Job: carry a gripper finger's drive torque from a toothed sector to the finger's outer link, through a sprung knee.

Sizes from the pivot's centre, x outward, finger open:
- pivot: a fixed 5 mm pin; the body's pocket there has a radius of 8.3 and is 14.4 wide
- sector: 8 wide, hub radius 8, on the same pivot, with an arm that reaches out to x = 13.9; a 4 mm pin at (8.9, −1) joins it to this part
- knee: a 5 mm pin at (31.4, −4), fixed in the outer link's fork, which is 14.4 wide inside
- the link's 5 mm stop pin rests against this part from outside, at (30.9, 6.5)
- a torsion spring on the knee, 8.2 outside and 5.2 wide, 1 mm wire, needs room and a hold for one straight leg
- an M3 screw through the link at (24.4, 7) must be able to lock the knee

Loads: 12.5 N m at the pivot, 700 N at the knee, 560 N at the stop. 6,000 a year, dry use.

One flat piece, 14 mm wide, fills the pocket and the link's fork with 0.2 mm of play on each side. Two slots make room for its neighbours: 8.1 mm for the sector and 6 mm for the spring. Between them 10.6 mm stay solid and tie the cheeks together.

The hub has the sector's 8 mm radius, so the pair closes the pocket. Two lined bushes go through crank and sector together. At the knee each cheek is 4 mm wide and takes a bush of that length: 700 / (5 × 8) = 17.5 MPa.

A lug of 4 mm radius meets the stop pin and has the 3.4 mm hole for the locking screw. The spring's leg goes into a 1.3 mm hole in the slot's root.

At the drive pin's hole the cheeks see about 65 MPa in bending, well within 7075. It is milled, and the pivot and pin holes are reamed in one set-up to match the sector. Hard anodising resists wear at the stop. The reamed holes are plugged for it: a film of 0.04 mm would narrow them by as much, and the bushes would pinch their pins.

The model, in CadQuery:

```python
"""Crank."""

from math import asin, atan2, degrees, dist
import cadquery as cq

CLEAR = {2: 2.2, 2.5: 2.7, 3: 3.4, 4: 4.5, 6: 6.6, 8: 8.5}
TIGHT = 0.02  # off the diameter of holes that grip a dowel, and on that of holes that slide over one
CRANK_PIVOT, KNEE, LOCK, KNEE_STOP = (30.6, 55), (62, 51), (55, 62), (61.5, 61.5)
DRIVE_PIN = (39.5, 54)
PIVOT_D = 5
TONGUE_W = 14
EYE_BUSH_D = 7
EYE_SEAT = EYE_BUSH_D - TIGHT
KNEE_SLOT = 6
KNEE_SLOT_ROOT = 5.8
KNEE_WIRE = 1
KNEE_COIL_R = 3.6
KNEE_PITCH = 1.1
WHEEL_W = 8
CRANK_HUB_R = 8


def bar(a, b, width):
    """A round-ended bar between two points, as thick as the tongue."""
    middle = ((a[0] + b[0]) / 2, (a[1] + b[1]) / 2, -TONGUE_W / 2)
    angle = degrees(atan2(b[1] - a[1], b[0] - a[0]))
    return cq.Workplane("XY", origin=middle).slot2D(dist(a, b) + width, width, angle).extrude(TONGUE_W)


def from_pivot(point, pivot=CRANK_PIVOT):
    return (point[0] - pivot[0], point[1] - pivot[1])


def crank_body():
    inside_corners = cq.selectors.BoxSelector((0, -8, -1), (30, 6, 1))
    return (
        cq.Workplane("XY", origin=(0, 0, -TONGUE_W / 2))
        .circle(CRANK_HUB_R)
        .extrude(TONGUE_W)
        .union(bar((0, 0), from_pivot(KNEE), 11))
        .union(bar(from_pivot((LOCK[0], KNEE[1] + 1)), from_pivot(LOCK), 8))
        .edges("|Z")
        .edges(inside_corners)
        .fillet(3.2)
    )


SLOT_ROOT_X = from_pivot(KNEE)[0] - KNEE_SLOT_ROOT
CRANK_FORKS = [(15, -10, WHEEL_W + 0.1), (SLOT_ROOT_X, 45, KNEE_SLOT)]
KNEE_LEG_ANGLE = degrees(atan2(*from_pivot(KNEE_STOP, KNEE)[::-1]) - asin((KNEE_COIL_R + (PIVOT_D + KNEE_WIRE) / 2) / dist(KNEE, KNEE_STOP)))
KNEE_WINDING = 4 * 360 - KNEE_LEG_ANGLE
KNEE_COIL_W = KNEE_PITCH * KNEE_WINDING / 360


def crank_holes():
    """The hole in its lug stays empty: a screw through it and the outer link's ears locks the finger parallel."""
    return (
        cq.Workplane("XY", origin=(0, 0, -TONGUE_W / 2))
        .pushPoints([(0, 0), from_pivot(KNEE)])
        .circle(EYE_SEAT / 2)
        .pushPoints([from_pivot(DRIVE_PIN)])
        .circle((4 - TIGHT) / 2)
        .pushPoints([from_pivot(LOCK)])
        .circle(CLEAR[3] / 2)
        .extrude(TONGUE_W)
    )


def spring_leg_hole():
    start = (SLOT_ROOT_X, from_pivot(KNEE)[1] + KNEE_COIL_R, KNEE_COIL_W / 2)
    return cq.Workplane("YZ", origin=start).circle(1.3 / 2).extrude(-4)


piece = crank_body()
for start, end, gap in CRANK_FORKS:
    piece = piece.cut(cq.Workplane("XY").box(abs(end - start), 60, gap).translate(((start + end) / 2, 0, 0)))

result = piece.cut(crank_holes()).cut(spring_leg_hole())
```
